Design the fixed post about which a welding carriage's torch head swings. Heights are from the post's foot.
- Foot: stands in a 24 mm round recess, 1.5 mm deep, in an aluminium deck. Four M4 screws come up from below on an 8 mm radius and reach 5.5 mm into the post.
- A 3 mm hardened dowel on a 9 mm radius, midway between two screws, passes from the deck through the post into an arm above. It fixes the arm's angle.
- From 12.5 mm up, the post carries a stack 38 mm high: that arm, a spacer, and two 12 mm bore ball bearings with a spacer between. An M8 screw and washer clamp the stack from the top.
- Loads: 10 N m of tilt from the overhung torch, 7.5 N m of torque through the arm.
- Dust and damp. 200 a year.

Foot, shoulder and bearing seat are concentric, so the post is a turned part. C45 gives strength at the 12 mm bearing seat, and chrome plating keeps the damp off.

The foot is 24 mm across to fill the deck's recess, which locates it, and 12.5 mm high. That leaves room for M4 threads 7 mm deep from below. Its upper face is the shoulder on which the whole stack is clamped.

Above it the post is 12 mm in diameter. The 10 N m of tilt gives 10,000 / 170 = 59 MPa there, low for C45. The seat ends 50 mm above the foot, 0.5 mm below the top of the stack, so the washer presses on the upper bearing and not on the post. The M8 thread is 12 mm deep and stays well above the shoulder, where bending is greatest.

The dowel hole goes right through the foot, outside the bearing seat. At 9 mm radius the torque puts 830 N on the dowel, or 118 MPa in shear.

The model, in CadQuery:

```python
"""Post."""

import math
import cadquery as cq

DECK = 150
POST_D = 24
POST_SEAT = 1.5
POST_SCREWS_R = 8
POST_THREAD = 12
POST_Z = DECK - POST_SEAT
SWING_BEARING = (12, 24, 6, 15.8)  # 6901
GEAR_Z = 167
TIMING_ANGLE = -32
TIMING_T = 6
POST_PIN, POST_PIN_R = (3, 24), 9  # one dowel clocks cover, post and timing arm
HEAD_Z = 176
HUB_H = 26
HEAD_LIP = 3
THREAD_PITCH = {3: 0.5, 4: 0.7, 5: 0.8, 6: 1, 8: 1.25}
LEAD_IN, RUN, TIGHT = 0.4, 0.04, 0.02  # chamfer of bores and shaft ends; play of a running fit; how far a dowel's hole is reamed under


def polar(radius, degrees):
    return radius * math.cos(math.radians(degrees)), radius * math.sin(math.radians(degrees))


POST_SCREWS, POST_DOWEL = [polar(POST_SCREWS_R, TIMING_ANGLE + 45 + 90 * k) for k in range(4)], polar(POST_PIN_R, TIMING_ANGLE)


def drilled(places, d, depth):
    return places.circle(d / 2).extrude(depth)


def tapped(places, d, depth):
    """A blind thread, drilled three pitches deeper."""
    core = drilled(places, round(d - THREAD_PITCH[d], 1), depth + 3 * THREAD_PITCH[d])
    return drilled(places, d, depth).union(core)


def turned(*outline):
    """Revolves (radius, z) corners about z."""
    return cq.Workplane("XZ").polyline(outline).close().revolve(360, (0, 0, 0), (0, 1, 0))


POST_SHOULDER, POST_TOP = GEAR_Z - TIMING_T - POST_Z, HEAD_Z + HUB_H - HEAD_LIP - 0.5 - POST_Z

r, seat = (POST_D - RUN) / 2, SWING_BEARING[0] / 2
post = (
    turned((0, 0), (r - LEAD_IN, 0), (r, LEAD_IN), (r, POST_SHOULDER - 0.8), (r - 0.8, POST_SHOULDER), (seat, POST_SHOULDER), (seat, POST_TOP - LEAD_IN), (seat - LEAD_IN, POST_TOP), (0, POST_TOP))
    .cut(tapped(cq.Workplane("YX", origin=(0, 0, POST_TOP)), 8, POST_THREAD))
    .cut(tapped(cq.Workplane("XY").pushPoints(POST_SCREWS), 4, 7))
    .cut(drilled(cq.Workplane("XY").pushPoints([POST_DOWEL]), POST_PIN[0] - TIGHT, POST_SHOULDER))
)

result = post
```
